The upper part of a toy pickup's left door is still missing: the stretch between the lower door and the window opening. It mounts on an upright beam with two 4.9 mm pin holes, 8 mm apart one above the other. The beam is 7.8 thick, with counterbores of 6.2 × 0.8. It is itself held by a single pin, 24 mm under the upper hole. Datum: the upper hole at the beam's outer face. A level beam runs along below; its top is 12.1 mm under the datum. The lower door's top edge is at the same height, just outside that beam, from 40 mm ahead to 47 behind; its face there is just under 10 mm out from the datum. The screen pillar's foot stands 68 mm ahead, and the side of the bed begins 44 mm behind. The outer face should roll inward toward the window. Children will pick the car up here, so it must not swing about its mounting. Fitted by hand.

Only one narrow beam is there to hold a long panel, so turning is the thing to prevent. Two split pegs, one in each hole, keep it square to the upright, but the upright can itself turn on its one pin. The lower edge stops that. It passes just outside the level beam and runs 0.2 mm above the top edge of the lower door, so a push on either end soon meets that door.

The panel is an ABS shell, 1.4 mm thick, about 90 mm long and 25 tall. It reaches 47 mm forward and 43 back, short of the pillar and the bed. Its lower part is almost flat and stands just under 10 mm off the upright. Above that it rolls inward, by a radius of 16 mm at the front and 20 at the back. The top edge rises toward the rear and drops again at the end.

The pegs have shoulders that set the depth and beads that catch in the counterbores at the beam's back. There is one more pin hole in the face, behind the pegs.

The model, in FreeCAD:

```python
"""Left door top. x points forward, y down and z outward; the origin is on the upper hole's axis, 4.1 mm outside the beam's outer face."""

import math
import FreeCAD as App
import Part
from FreeCAD import Vector

PITCH = 8
BEAM_T = 7.8  # along the holes
HOLE_D = 4.9
RECESS_D, RECESS_H = 6.2, 0.8  # takes a pin's collar or lip
LAND = BEAM_T / 2 - RECESS_H  # half of a hole's bearing length
PIN_D = 4.98
LIP_RAMP = 0.4
SLOT_W = 1.2
TUBE_D = 7.4  # a peg's shoulder is 0.6 less at its foot
DRAFT = 0.6
SLOPE = math.tan(math.radians(DRAFT))


def turned(points):
    """A solid of revolution about z, from (radius, height) corners."""
    corners = [Vector(r, 0, h) for r, h in points]
    face = Part.Face(Part.makePolygon(corners + corners[:1]))
    return face.revolve(Vector(0, 0, 0), Vector(0, 0, 1), 360)


def pin_hole():
    """The system's hole, along z, with a recess at each end."""
    r, big, end = HOLE_D / 2, RECESS_D / 2, PITCH / 2
    half = [(r + SLOPE * LAND, LAND), (big - 0.05, LAND), (big, end), (0, end)]
    return turned([*[(a, -h) for a, h in half[::-1]], (r, 0), *half])


def barbs(profile, rise):
    """A lip for two prongs: one round (radius, height) outline moved outward on each, so that it passes a round hole when they give."""
    one = turned([(0, profile[0][1]), *profile, (0, profile[-1][1])])
    both = one.translated(Vector(0, rise, 0)).fuse(one.translated(Vector(0, -rise, 0)))
    return both.removeSplitter()


WALL = 1.4
PEG_L, PEG_BORE, PEG_BEAD, PEG_SLOT_L = 8, 2.8, 0.24, 6.5  # split pegs on the hidden side; a ramped bead catches in a recess, and leaves the mould once the core of bore and slot is drawn
BOSS_D, BOSS_SLOPE = 8.2, math.tan(math.radians(1))
DEEP = 24  # reach of tools that pass right through a panel


def peg(top):
    """A shouldered peg that hangs from z = top into the pin hole of the layer below."""
    neck, tip = -BEAM_T / 2, -BEAM_T / 2 - PEG_L
    r = lambda z: PIN_D / 2 + SLOPE * (z + PITCH)
    crest = tip + 0.45
    shank = turned([(0, crest), (r(crest), crest), (r(neck - RECESS_H), neck - RECESS_H), (r(neck) + 0.2, neck), (TUBE_D / 2 - 0.3, neck), (TUBE_D / 2 - 0.3 + SLOPE * (top - neck), top), (0, top)])
    lip = barbs([(r(crest) - PEG_BEAD - 0.03, crest + LIP_RAMP), (r(crest), crest), (r(crest) - 0.35, tip)], PEG_BEAD)
    return shank.fuse(lip).removeSplitter()


def peg_core(top):
    """A peg's bore and slot."""
    tip = -BEAM_T / 2 - PEG_L
    bore = turned([(0, tip), (PEG_BORE / 2, tip), (PEG_BORE / 2 - SLOPE * (top - tip), top), (0, top)])
    ends = []
    for h in (0, PEG_SLOT_L):
        a, b = RECESS_D / 2 - SLOPE * h, SLOT_W / 2 - SLOPE * h
        ends.append(Part.makePolygon([Vector(x, y, tip + h) for x, y in ((-a, -b), (a, -b), (a, b), (-a, b), (-a, -b))]))
    slot = Part.makeLoft(ends, True, True)
    return bore.fuse(slot).removeSplitter()


def boss(top):
    """The tube round a pin hole that opens in a panel's face."""
    return turned([(0, -BEAM_T / 2), (BOSS_D / 2, -BEAM_T / 2), (BOSS_D / 2 + BOSS_SLOPE * (top + BEAM_T / 2), top), (0, top)])


def skin(rows, inset=0.0):
    """All that lies under a panel's face, or inset below it. A row is (x, y0, y1, height, r0, r1): flat from y0 to y1, falling away by those radii."""
    sweep = math.radians(72)
    sections = []
    for x, y0, y1, height, r0, r1 in rows:
        arcs, feet = [], []
        for y, r, way in ((y0, r0, -1), (y1, r1, 1)):
            arc = [Vector(x, y + way * (r - inset) * math.sin(a), height - r + (r - inset) * math.cos(a)) for a in (0, sweep / 2, sweep)]
            arcs.append(arc)
            feet.append(Vector(x, arc[2].y + way * (arc[2].z + 3 * DEEP) / math.tan(sweep), -3 * DEEP))
        low, high = arcs
        curves = [
            Part.Arc(low[2], low[1], low[0]),
            Part.LineSegment(low[0], high[0]),
            Part.Arc(high[0], high[1], high[2]),
            Part.LineSegment(high[2], feet[1]),
            Part.LineSegment(feet[1], feet[0]),
            Part.LineSegment(feet[0], low[2]),
        ]
        sections.append(Part.Wire([c.toShape() for c in curves]))
    return Part.makeLoft(sections, True, True)


def fairing(rows, outline, holes=(), pegs=()):
    """A curved panel: the skin over rows, cut to an outline. holes (x, y, z) open in its face."""
    under = skin(rows, WALL)
    fittings = [boss(DEEP).translated(Vector(*at)) for at in holes] + [peg(DEEP).translated(Vector(*at)) for at in pegs]

    corners = [Vector(x, y, -DEEP) for x, y in outline]
    plan = Part.Face(Part.makePolygon(corners + corners[:1]))
    part = plan.extrude(Vector(0, 0, 2 * DEEP))
    part = part.makeFillet(1.2, [e for e in part.Edges if e.BoundBox.ZLength > DEEP])

    part = part.cut(under).multiFuse(fittings).common(skin(rows))
    for at in pegs:
        part = part.cut(peg_core(DEEP).translated(Vector(*at)).common(under))
    for x, y, z in holes:
        part = part.cut(pin_hole().translated(Vector(x, y, z)))
        part = part.cut(Part.makeCone(RECESS_D / 2, RECESS_D / 2 + BOSS_SLOPE * DEEP, DEEP, Vector(x, y, z + PITCH / 2)))
    return part


DOOR_TOP = dict(  # x forward, y down
    rows=[(-48, 1, 10, 5.6, 20, 20), (52, 4, 10, 5.8, 16, 20)],
    outline=[(47, 11.9), (44, -1), (0, -10), (-21, -13.5), (-36, -8), (-43, 11.9)],
    holes=[(-24, -8, 0)],
    pegs=[(0, 0, 0), (0, 8, 0)],
)

result = fairing(**DOOR_TOP)
Part.show(result)
```
